A suction cup hangs on two upright stems, and each stem passes through an eye that joins it to the cup's swivel axle. Distances are from the stem's axis.
- The stem is 14 mm thick and slides in a plastic guide with an 18 mm seat, which is pressed in from below and reaches up 4.5 mm.
- The stem hangs by a 30 mm washer on a soft buffer, 24 mm outside and 16 mm high under load. The buffer may shorten by 6 mm; then the washer must land on the eye.
- The axle is 10 mm thick and level. Its end is 14 mm away, and the fixed bolt round it ends at 26.5 mm.
- Load 300 N a stem, 600 N at proof load.
- Outdoors, in rain.
- Yearly need: 960.

The eye needs a ring for the stem and a short arm for the axle, all in one plane, so its outline is cut by laser from 15 mm S355 and the mill adds the holes.

The ring is 32 mm across. From above, a pocket 24 mm wide and 10 mm deep holds the buffer and leaves 6 mm of it standing out, which is its permitted travel. The 30 mm washer then lands on the rim. Below the pocket, 5 mm of plate is reamed to 18 mm for the guide.

The arm is 20 mm wide and ends at 26 mm, half a millimetre from the bolt. Its blind hole is 10.1 mm wide and 12.5 mm deep, so it keeps the axle in and stops 1.5 mm short of the pocket. Bending of the arm is low: even 600 x 26 = 15.6 N m over about 680 mm³ is 23 MPa. The 2.5 mm left above and below the axle is the place to watch at proof load. Fillets of 8 mm join arm and ring. Zinc plating keeps off rust.

The model, in CadQuery:

```python
"""Stem eye."""

import cadquery as cq

BAR = 30
CHEEK_T = 3
STEM_Y = 65
SLIDER_OUT = 20.5
SLIDER_L = BAR + 2 * CHEEK_T + SLIDER_OUT
EYE_D, EYE_T, EYE_SHANK, EYE_BORE, END_PLAY = 32, 15, 20, 18, 0.5
EYE_REACH = STEM_Y - (SLIDER_L + SLIDER_OUT) / 2 - END_PLAY
AXLE_HOLE = 10.1
AXLE_SEAT = 12.5
BUFFER_D = 24
POCKET_DEPTH = 10

shank = cq.Workplane("XY").box(EYE_SHANK, EYE_REACH, EYE_T, centered=(True, False, False))
axle_hole = (
    cq.Workplane("XZ", origin=(0, EYE_REACH, EYE_T / 2))
    .circle(AXLE_HOLE / 2)
    .extrude(AXLE_SEAT)
)

eye = (
    cq.Workplane("XY")
    .circle(EYE_D / 2)
    .extrude(EYE_T)
    .union(shank)
    .edges("|Z")
    .filter(lambda e: 1 < e.Center().y < EYE_REACH - 1)
    .fillet(8)
    .faces(">Z")
    .workplane(origin=(0, 0, EYE_T))
    .cboreHole(EYE_BORE, BUFFER_D, POCKET_DEPTH)
    .cut(axle_hole)
)

result = eye
```
